The electrics box at the rear of a radio-controlled mower needs a removable top and back that also serve as its control panel. 400 a year, used in rain and with gloves. Datum: x rearward from the box's front, y from the middle, z from the ground.

- Side walls, inner faces at y ±293.5, have the profile (x, z) 0, 535; 75, 535; 176, 432; 176, 298. A foam strip 8 mm wide lies inside each.
- M6 threads at the back: y 0, ±259, z 323.
- The box's front wall, 1.5 mm thick, ends at z 533.5. Ahead of it a 25 mm deep cross bar with its top at the same height has M6 threads at x -12.5, y ±130, shared with a cover that lies on top. Arms fill y 255.5 to 280.5 there.
- Devices: gauge, cut-out 58.5 x 28.5; rocker, 21.2 x 37; signal lamp and three buttons with 22 mm barrels.
- Data plate, 3.2 mm rivets at 104 x 54 mm.

The side walls' profile sets the form: one 1.5 mm DC01 sheet with two bends, giving a flat top, a panel sloping at about 45 degrees and an upright back. The slope faces someone standing behind the mower. With no seam across the top, rain stays out there, and foam closes the two front corners.

At 585.4 mm wide the lid drops between the side walls with 0.8 mm on each side and presses on the foam strips.

At the front a tongue reaches 25 mm over the cross bar, 1 mm clear of each arm. The top cover laps it, and the cover's own screws pass through two 6.6 mm holes, so that edge needs no further fixing. Three screws hold the back.

Beside the tongue the lid's edge lies 0.8 mm behind the box's front, where the cover ends, and laps the front wall by only 0.7 mm. Bare, that joint would let rain seep in. So each corner has a piece of foam strip, 36 mm long and 8 x 5 mm, glued under the lid from y 250 to 286, up against the side wall's strip, and flush with that edge. The lid goes on square to its sloping face, so it moves forward as it comes down and presses the foam against the wall's inner face, which squeezes it by the same 0.7 mm, from 8 to 7.3 mm wide.

The sloping face is 144 mm deep and takes all six devices in one row. Their centres are at least 84 mm apart, so a gloved finger meets one button at a time. Round holes are 22.3 mm. Four 3.3 mm holes in the back take the data plate's rivets.

The model, in build123d:

```python
"""Lid. The box's front lies at x = 310."""

import math
from build123d import *

SIDES = (-1, 1)  # left, right
CLEAR = {3: 3.4, 4: 4.5, 6: 6.6, 8: 9, 10: 11, 12: 13}  # clearance holes
SHEET_T = 1.5
BOX_FRONT, BOX_REAR, BOX_TOP, BOX_HALF = 310, 486, 535, 295
BOX_SHOULDER = 385
BOX_BROW = 432
BOX_CHIN = 298
BOX_INSIDE = BOX_HALF - SHEET_T
LID_SCREW_Y, LID_SCREW_Z, LID_GAP = (-259, 0, 259), 323, 0.8
PANEL_Y = {"display": -215, "rocker": -115, "lamp": -16, "buttons": (71, 155, 240)}
DISPLAY_HOLE = (58.5, 28.5)
ROCKER_HOLE = (21.2, 37)
BUTTON_D = 22
PLATE_AT = (-231, 393)
PLATE_RIVETS = (104, 54)
ARM_Y = 268
ARM_S = 25
BAR_SCREW_Y = 130
BAR_X = BOX_FRONT - ARM_S / 2
PANEL_SLOPE = Vector(BOX_SHOULDER - BOX_REAR, 0, BOX_TOP - BOX_BROW).normalized()
PANEL = Plane(((BOX_SHOULDER + BOX_REAR) / 2, 0, (BOX_TOP + BOX_BROW) / 2), (0, 1, 0), (PANEL_SLOPE.Z, 0, -PANEL_SLOPE.X))


def outline(corners):
    """A face through corners (x, y), or (x, y, radius) where one is rounded."""
    points = [Vector(c[0], c[1]) for c in corners]
    if sum(a.cross(b).Z for a, b in zip(points, points[1:] + points[:1])) < 0:
        return outline(corners[::-1])
    ends, edges = [], []
    for k, (corner, p) in enumerate(zip(corners, points)):
        back, on = (points[k - 1] - p).normalized(), (points[(k + 1) % len(points)] - p).normalized()
        radius, half = corner[2] if len(corner) > 2 else 0, math.acos(max(-1, back.dot(on))) / 2
        ends.append((p + back * (radius / math.tan(half)), p + on * (radius / math.tan(half))))
        if radius:
            edges.append(Edge.make_three_point_arc(ends[-1][0], p + (back + on).normalized() * (radius / math.sin(half) - radius), ends[-1][1]))
    edges += [Edge.make_line(a[1], b[0]) for a, b in zip(ends, ends[1:] + ends[:1]) if (a[1] - b[0]).length > 1e-6]
    face = Face(Wire(edges))
    return face if face.normal_at().Z > 0 else -face


def folded(corners, t, r):
    """The section of a sheet t thick that lies on the left of the line through corners, with bends of inside radius r."""
    points = [Vector(*c) for c in corners]
    lefts = [Vector(a.Y - b.Y, b.X - a.X).normalized() for a, b in zip(points, points[1:])]
    near, far = [], []
    for p, m, n in zip(points, lefts[:1] + lefts, lefts + lefts[-1:]):
        q, turn = p + (m + n) * (t / (1 + m.dot(n))), m.cross(n).Z
        radii = (0, 0) if abs(turn) < 1e-6 else (r + t, r) if turn > 0 else (r, r + t)
        near.append((p.X, p.Y, radii[0]))
        far.append((q.X, q.Y, radii[1]))
    return outline(near + far[::-1])


def square(middle, pitch):
    """The four corners of a pattern of holes."""
    along, across = pitch if isinstance(pitch, tuple) else (pitch, pitch)
    return [(middle[0] + a * along / 2, middle[1] + b * across / 2) for a in SIDES for b in SIDES]


tongue = BOX_FRONT - ARM_S
with BuildPart() as lid:
    with BuildSketch(Plane.XZ):
        add(folded([(BOX_REAR, BOX_CHIN + 2), (BOX_REAR, BOX_BROW), (BOX_SHOULDER, BOX_TOP), (tongue, BOX_TOP)], SHEET_T, SHEET_T))
    extrude(amount=BOX_INSIDE - LID_GAP, both=True)
    with BuildSketch(Plane.XY.offset(BOX_TOP)):  # a tongue lies between the arms, under the top cover; foam glued under the edge beside it keeps rain out
        with Locations(*[(tongue, side * BOX_HALF) for side in SIDES]):
            RectangleRounded(2 * (ARM_S + LID_GAP), 2 * (BOX_HALF - ARM_Y + ARM_S / 2 + 1), 1)
        with Locations(*[(BAR_X, side * BAR_SCREW_Y) for side in SIDES]):
            Circle(CLEAR[6] / 2)
    extrude(amount=-SHEET_T, mode=Mode.SUBTRACT)
    with BuildSketch(PANEL):
        with Locations((PANEL_Y["display"], 0)):
            Rectangle(*DISPLAY_HOLE)
        with Locations((PANEL_Y["rocker"], 0)):
            Rectangle(*ROCKER_HOLE)
        with Locations(*[(y, 0) for y in (PANEL_Y["lamp"], *PANEL_Y["buttons"])]):
            Circle(BUTTON_D / 2 + 0.15)
    extrude(amount=-SHEET_T, mode=Mode.SUBTRACT)
    with BuildSketch(Plane.YZ.offset(BOX_REAR)):
        with Locations(*[(y, LID_SCREW_Z) for y in LID_SCREW_Y]):
            Circle(CLEAR[6] / 2)
        with Locations(*square(PLATE_AT, PLATE_RIVETS)):
            Circle(3.3 / 2)
    extrude(amount=-SHEET_T, mode=Mode.SUBTRACT)

result = lid.part
```
